A touch probe's drum needs a side wall that keeps chips out and lets the owner look in at the contacts. Heights are from its lower end.

- A floor disc, 51.8 mm across and 4 mm thick, lies inside the lower end, flush with it. Three dabs of silicone hold the wall to it.
- A top disc, 57 mm across, has its underside 18 mm up. Pillars inside the drum set that height; the wall must never carry their clamp. All heights together may stray by up to 0.4 mm.
- A moving disc, 46 mm across, rests 6 to 9 mm up. It lifts 4 mm and tilts 3.4°, and must not touch the wall.
- Two 1.4 mm wires lie in grooves in the floor's top, 1.5 mm deep and open at its edge. They leave sideways 3.5 mm up, through a grommet with a 3.8 mm body.
- Dry workshop; 10 a year.

Looking in calls for clear acrylic, and at ten a year cast tube on the lathe needs no tooling. Outside, bore and rebate come from one chucking, so they run true to each other. The tool leaves acrylic hazy, so outside and bore are then polished clear.

The outside is 57 mm, level with the top disc. A 50.5 mm bore leaves the moving disc 2.25 mm all round, and the wall is 3.25 mm thick. At the lower end a rebate of 52 × 4 mm takes the floor with 0.2 mm of play and gives it a shoulder to stop on; 2.5 mm of wall remains there.

The tube is 17.6 mm long. That is 0.4 mm short of the top disc, the whole of the possible stray, so the pillars always close first and the acrylic stays free of clamp.

A 4 mm hole 3.5 mm up takes the grommet. The end edges are chamfered 0.3 mm.

CAD program (CadQuery, mm):

```python
"""Tube. z = 0 at its lower end; the lead's hole looks along +x."""

import cadquery as cq

SHEET = 3
EDGE = 0.3
DRUM_D, DRUM_H = 57, 21
FLOOR_T = 4  # the floor's thickness, and the rebate's depth
CEILING = DRUM_H - SHEET
TUBE_GAP = 0.4  # takes up all that a pillar, its washers, their recesses and the tube can stray together
TUBE_H = CEILING - TUBE_GAP
TUBE_BORE, REBATE_D = 50.5, 52  # the floor lies flush in the rebate
EXIT_D, EXIT_Z = 4, 3.5  # hole for the lead

rebate = cq.Workplane("XY").circle(REBATE_D / 2).extrude(FLOOR_T)
lead_exit = cq.Workplane("YZ").center(0, EXIT_Z).circle(EXIT_D / 2).extrude(DRUM_D)

tube = (
    cq.Workplane("XY")
    .circle(DRUM_D / 2)
    .circle(TUBE_BORE / 2)
    .extrude(TUBE_H)
    .cut(rebate)
    .faces("<Z or >Z")
    .edges()
    .chamfer(EDGE)
    .cut(lead_exit)
)

result = tube
```
